Background: the moving inner mast of a 1,500 kg stacker has two uprights. The fork carriage climbs inside them, and they climb inside an outer mast.

Requirements for one upright, heights from its lower end:
- It stands on a foot plate and carries a cap at 1,956 mm. Cross ties are welded to its rear.
- Two carriage rollers run inside it, 88 mm in diameter with a 28 mm tread, 350 mm apart. Play 0.5 to 1.2 mm. Each presses up to 15.5 kN on 25 mm of flat tread.
- A plastic plug on each roller's axle, 25 mm in diameter, slides on the inside of the web, along its middle line, over the whole height.
- At full lift the rollers' couple, 5.4 kN m, passes down the upright.
- On the outside, a roller stub with a spigot of 11.8 x 5 mm is welded on at 60 mm. A sliding pad round it has two 6.6 mm holes, 70 mm above the stub and 25 mm to either side.
- Indoor use; 400 pieces a year.

A channel does three jobs at once: its flanges are the roller tracks, its web is the plugs' track, and its depth carries the bending. I use S355 channel, 114.3 x 44.45 mm with 12.7 mm walls, sawn to 1,956 mm.

The opening is 114.3 - 25.4 = 88.9 mm, which gives the 88 mm roller 0.9 mm of play. Ordinary rolled channel varies by more than the play may, so I order mast channel with its opening held to 88.5 to 89.2 mm over the whole length. Each roller presses about 720 MPa into the flange, below the 820 or so at which S355 settles. The section modulus is about 64,000 mm³, so 5.4 kN m bends it to 84 MPa.

The stub's seat is a blind hole, 12 mm wide and 6 deep, in the 12.7 mm web. A through hole would break the plugs' track. Two M6 holes for the pad lie above it; they go right through, but pass the plugs' track by 9.5 mm. The piece is painted after welding, with the roller and plug tracks masked, since the rollers would flake the paint off. The bare tracks are greased. The program notes the limits on the opening and the masking of the tracks; it draws the M6 threads as plain 6 mm holes.

CAD program (CadQuery, mm):

```python
"""Inner channel."""

import cadquery as cq

T19 = 19.05
CHANNEL_W, CHANNEL_WALL, SHALLOW = 114.3, 12.7, 44.45  # ordered with an opening of 88.5 to 89.2 over the whole length
MAST_SEAT = (12, 6)
MAST_TOP = 2050
FOOT_Z = 56
FOOT_TOP = FOOT_Z + T19
CAP_Z = MAST_TOP - T19
PAD_SCREWS = [(-25, 70), (25, 70)]
FOOT_ROLLER_Z = 135


def passage(d, depth):
    """A drilled hole along +y that ends in the drill's point."""
    return (
        cq.Workplane("XY")
        .polyline([(0, 0), (d / 2, 0), (d / 2, depth), (0, depth + 0.3 * d)])
        .close()
        .revolve(360, (0, 0, 0), (0, 1, 0))
    )


def channel(width, depth, t=CHANNEL_WALL):
    """A channel's section: its back on the x axis, open toward +y."""
    w = width / 2
    return (
        cq.Workplane("XY")
        .polyline([(-w, 0), (w, 0), (w, depth), (w - t, depth), (w - t, t), (t - w, t), (t - w, depth), (-w, depth)])
        .close()
    )


def make_inner_channel():
    """Painted after welding, with the roller and plug tracks inside its flanges and web masked."""
    seat = (0, 0, FOOT_ROLLER_Z - FOOT_TOP)
    return (
        channel(CHANNEL_W, SHALLOW)
        .extrude(CAP_Z - FOOT_TOP)
        .cut(passage(*MAST_SEAT).translate(seat))
        .copyWorkplane(cq.Workplane("XZ", origin=seat))
        .pushPoints(PAD_SCREWS)
        .hole(6)
    )


result = make_inner_channel()
```
